- Carries the stud that pushes a window sash, and joins it to an arm's elbow 136.4 mm away.
- Datum: elbow axis, z 0 at the link's top face there.
- Elbow: 5.85 mm rivet shoulder, head below; the link turns on it. The arm above has its underside at z 0.5, rising to z 2 from about 36 mm inward.
- Stud: 5 mm tail, fixed in this link. A second link turns on the stud with its underside at z 2, over a 0.5 mm shim.
- A flange lies below from about 61 mm inward when the window is shut; its top is at z −2, and nothing may touch it.
- Sash load on the stud: 120 N in use, 300 N at worst, 11.3 mm above this link's top face at the stud.
- Outdoors, wet; 100,000 a year.

The shim and the second link put this link's top at z 1.5 by the stud, against z 0 at the elbow. The strip therefore steps up by 1.5 mm. The step lies 46 to 53 mm from the elbow: after the arm above has risen, and before the flange begins. With 2.5 mm of thickness the link then passes 1 mm over the flange; unstepped, it would hit it.

The stud's load acts 12.5 mm above the strip's middle. At 300 N that is 3.8 N m, and across a section 13 × 2.5 mm it can bend the strip with up to 280 MPa. Mild steel would yield, so the link is 42CrMo4, tempered to 38 HRC and painted.

The two 16° bends have an inner radius of 5 mm, twice the thickness. The elbow hole is 6 mm. The stud's 5 mm hole is countersunk underneath, so the set tail stays flush above the flange.

The model, in FreeCAD:

```python
"""Right link, drawn upside down: z 0 is its top face at the elbow, and z runs down from there."""

import FreeCAD as App
import Part
from FreeCAD import Vector
from math import cos, radians, sin

LINK_T = 2.5
RIGHT_LINK = [(-6.4, 6.4, 6.3), (5, 6.4, 6), (11, 2.7, 10), (120, 2.7, 9), (136, 19, 6.3), (145, 10, 6.3), (124.7, -10.3, 16), (14, -10.3, 30), (-6.4, -5, 6)]
RIGHT_STUD = (136, 10)
STEP = 1.5
LINK_STEP = (46.3, 16, 5)
ELBOW = (6, 4.5, 6)
STUD = (6, 5, 6.5)


def outline(corners):
    """An upright block from its (x, y, fillet) corners."""
    points = [Vector(x, y, -10) for x, y, _ in corners]
    block = Part.Face(Part.makePolygon(points + points[:1])).extrude(Vector(0, 0, 20))
    for x, y, radius in corners:
        corner = Vector(x, y, 0)
        edge = min(block.Edges, key=lambda e: e.CenterOfMass.distanceToPoint(corner))
        block = block.makeFillet(radius, [edge])
    return block


def step_length(thickness, step):
    """The step's whole length in plan."""
    _, angle, radius = step
    both, a = 2 * radius + thickness, radians(angle)
    straight = (STEP - both * (1 - cos(a))) / sin(a)
    return both * sin(a) + straight * cos(a)


def bend(x, z, radius, angle):
    """Three points of an arc about (x, z), from straight above it, or straight below if radius < 0."""
    return [Vector(x + radius * sin(a), 60, z + radius * cos(a)) for a in (0, angle / 2, angle)]


def stepped_strip(thickness, step):
    """A wide strip along x that drops by STEP."""
    start, angle, radius = step
    a = radians(angle)
    end = start + step_length(thickness, step)
    outer = radius + thickness
    low, high = -radius, thickness - STEP + radius  # heights of the bend centres

    top_start = bend(start, low, outer, a)
    top_end = bend(end, high, -radius, a)
    bottom_end = bend(end, high, -outer, a)
    bottom_start = bend(start, low, radius, a)
    near_top, near_bottom = Vector(-50, 60, thickness), Vector(-50, 60, 0)
    far_top, far_bottom = Vector(end + 150, 60, thickness - STEP), Vector(end + 150, 60, -STEP)

    curves = [
        Part.LineSegment(near_top, top_start[0]),
        Part.Arc(*top_start),
        Part.LineSegment(top_start[2], top_end[2]),
        Part.Arc(*top_end),
        Part.LineSegment(top_end[0], far_top),
        Part.LineSegment(far_top, far_bottom),
        Part.LineSegment(far_bottom, bottom_end[0]),
        Part.Arc(*bottom_end),
        Part.LineSegment(bottom_end[2], bottom_start[2]),
        Part.Arc(*bottom_start),
        Part.LineSegment(bottom_start[0], near_bottom),
        Part.LineSegment(near_bottom, near_top),
    ]
    profile = Part.Wire([curve.toShape() for curve in curves])
    return Part.Face(profile).extrude(Vector(0, -120, 0))


_, hole, sink = STUD

link = stepped_strip(LINK_T, LINK_STEP).common(outline(RIGHT_LINK))
link = link.cut(Part.makeCylinder(ELBOW[0] / 2, 20, Vector(0, 0, -10)))
# The countersunk hole for the stud's tail
x, y = RIGHT_STUD
link = link.cut(Part.makeCylinder(hole / 2, 20, Vector(x, y, -10)))
link = link.cut(Part.makeCone(sink / 2, 0, sink / 2, Vector(x, y, LINK_T - STEP), Vector(0, 0, -1)))

result = link
Part.show(result)
```
